This cover closes the belt drive on one side of a robot's wrist against paint dust and water jets (IP65), and comes off when the belt is changed. Take the tilt axis as the origin and the outer face of a 0.8 mm gasket as height zero. The machined cheek below has a radius of 112 mm round the origin and 80 mm round a second shaft at x = -215 mm, joined by straight flanks. Inside are a reducer flange of 160 mm diameter with screw heads up to 11 mm high, two pulleys up to 27 mm high at the two centres, and a tensioner between them that reaches 30.2 mm. It bears no load but knocks. Production is 300 a year.

The cover follows the cheek: radius 112 mm at the tilt axis and 78 mm at the tail. At 300 a year a domed shell of this size suits sand casting in A356, with a 6 mm wall that also stands knocks. The sides lean in by 3 mm over their height, so the pattern draws.

It is 42 mm high outside and 36 mm inside, which leaves almost 6 mm over the tensioner. A 30 mm round along the top edge sheds water and leaves no corner to catch.

Eight M5 screws follow the rim to press the gasket evenly. Each passes a cast column that joins the wall, and its head sits in a counterbore 10 mm above the joint. Short screws therefore reach the cheek, and the heads stay below the surface. Only the joint face is milled, and the screw holes drilled.

The model, in CadQuery:

```python
"""Far cover."""

import math
import cadquery as cq

CLEARANCE = {3: 3.4, 4: 4.5, 5: 5.5, 6: 6.6, 8: 9, 10: 11, 12: 13.5, 16: 17.5, 20: 22}  # ISO 273, medium
COUNTERBORE = {3: 6.5, 4: 8, 5: 10, 6: 11, 8: 15, 10: 18, 12: 20, 16: 26, 20: 40}

STOCK = 3  # machining allowance on castings
FAR_CHEEK = 112
CROSS_X = -215  # cross shafts behind the wrist centre
COVER_TAIL = 78
FAR_COVER_HEIGHT = 42
COVER_WALL = 6
BOLT_SIZE = 5
BOLT_SEAT = 10  # height of the heads' seat over the joint face
FAR_COVER_BOLTS = [(x, s * y) for x, y in [(80, 62), (-25, 98), (-130, 80), (CROSS_X - 44, 51)] for s in (1, -1)]


def racetrack(plan, radius, tail_x, tail_radius, inset=0):
    """The outline round two circles, one at the origin and one at tail_x."""
    angle = math.acos((tail_radius - radius) / -tail_x)
    u, v = math.cos(angle), math.sin(angle)
    a, b = radius - inset, tail_radius - inset
    return (
        plan.moveTo(a * u, -a * v)
        .threePointArc((a, 0), (a * u, a * v))
        .lineTo(tail_x + b * u, b * v)
        .threePointArc((tail_x - b, 0), (tail_x + b * u, -b * v))
        .close()
    )


def cover_shell(radius, height, edge, wall=0):
    """A domed racetrack, or the room in it. Both reach below z = 0, where the joint face is milled."""
    foot = -STOCK - (2 if wall else 0)
    shell = racetrack(cq.Workplane("XY", origin=(0, 0, foot)), radius, CROSS_X, COVER_TAIL, wall)
    shell = racetrack(shell.workplane(offset=height - wall - foot), radius, CROSS_X, COVER_TAIL, wall + 3)
    return shell.loft(ruled=True).faces(">Z").edges().fillet(edge - wall)


# screw posts, left standing in the room
post = cq.Solid.makeCone(8, 10, 70)
posts = (
    cq.Workplane("XY", origin=(0, 0, BOLT_SEAT - 20))
    .pushPoints(FAR_COVER_BOLTS)
    .eachpoint(lambda place: post.moved(place))
)
room = cover_shell(FAR_CHEEK, FAR_COVER_HEIGHT, 30, COVER_WALL).cut(posts)

# the joint face is milled at z = 0
milled = cq.Workplane("XY").rect(1000, 1000).extrude(-2 * STOCK)
cover = cover_shell(FAR_CHEEK, FAR_COVER_HEIGHT, 30).cut(room).cut(milled)

# through holes for screws, sunk to the heads' seat
result = (
    cover.copyWorkplane(cq.Workplane("XY", origin=(0, 0, FAR_COVER_HEIGHT)))
    .pushPoints(FAR_COVER_BOLTS)
    .cboreHole(CLEARANCE[BOLT_SIZE], COUNTERBORE[BOLT_SIZE], FAR_COVER_HEIGHT - BOLT_SEAT)
)
```
